- The long middle piece of a folding post on a refrigerator door. Two door gaskets seal against it.
- Datum: its hinge axis, parallel to the post. The gaskets' sealing plane lies 10 mm in front. Their centre lines are 7 and 35 mm from the axis, each 13 mm wide.
- A steel strip 43 mm wide and 0.5 mm thick, glued on, faces the magnets.
- A foil heater, 715 × 38 mm, must warm that strip, out of reach of hands and water. Its leads come out toward the door 280 mm above mid-length.
- End caps with the hinge bearings are glued on, 732.6 mm apart.
- The magnets pull with 37 N in all, spread along the length. The post is turned from its upper end.
- Cold behind, kitchen air in front.
- 60,000 a year.

Turned from one end, the post must not twist along its length, so I want a closed section. A closed section also shelters the heater and leaves room for insulation.

The section is the same from end to end. That suits an ABS extrusion, sawn to 732.6 mm, better than a mould of that length with draft.

The front flat lies 9.5 mm from the axis, so that the 0.5 mm steel strip brings its face to the 10 mm plane. It runs 44 mm from the axis; the outer gasket ends at about 41.5 mm. Round the axis the section is a half circle of 9.5 mm radius, so the edge turns without changing its distance from the door.

Walls are 2 mm. Over the full length, 37 N bends it with 3.4 N m, about 2 MPa. One 3.2 mm hole, drilled in the rounded edge, lets the heater's leads out near the axis, where they move least.

The model, in OpenSCAD:

```openscad
// Mullion body.

$fn = 96;

WALL = 2.5;
MULLION_HALF = 377.5;
MULLION_W = 44;
MULLION_R = 9.5;
HUB = 8;
END_FLOAT = 1.2;
LEAD_Z = 280;

BODY_HALF = MULLION_HALF - HUB - 0.1 - WALL - END_FLOAT / 2;

eps = 0.1;

module mullion_section(inset = 0) {
    r = MULLION_R - inset;
    w = MULLION_W - inset;
    hull() {
        circle(r = r);
        translate([0, -r]) square([w, 2 * r]);
    }
}

// in the mullion's nose
module lead_hole() {
    rotate([0, 0, 132])
        translate([MULLION_R - 4, 0, LEAD_Z])
            rotate([0, 90, 0])
                cylinder(d = 3.2, h = 4 + eps);
}

module body() {
    difference() {
        linear_extrude(height = 2 * BODY_HALF, center = true)
            difference() {
                mullion_section();
                mullion_section(2);
            }
        lead_hole();
    }
}

body();
```
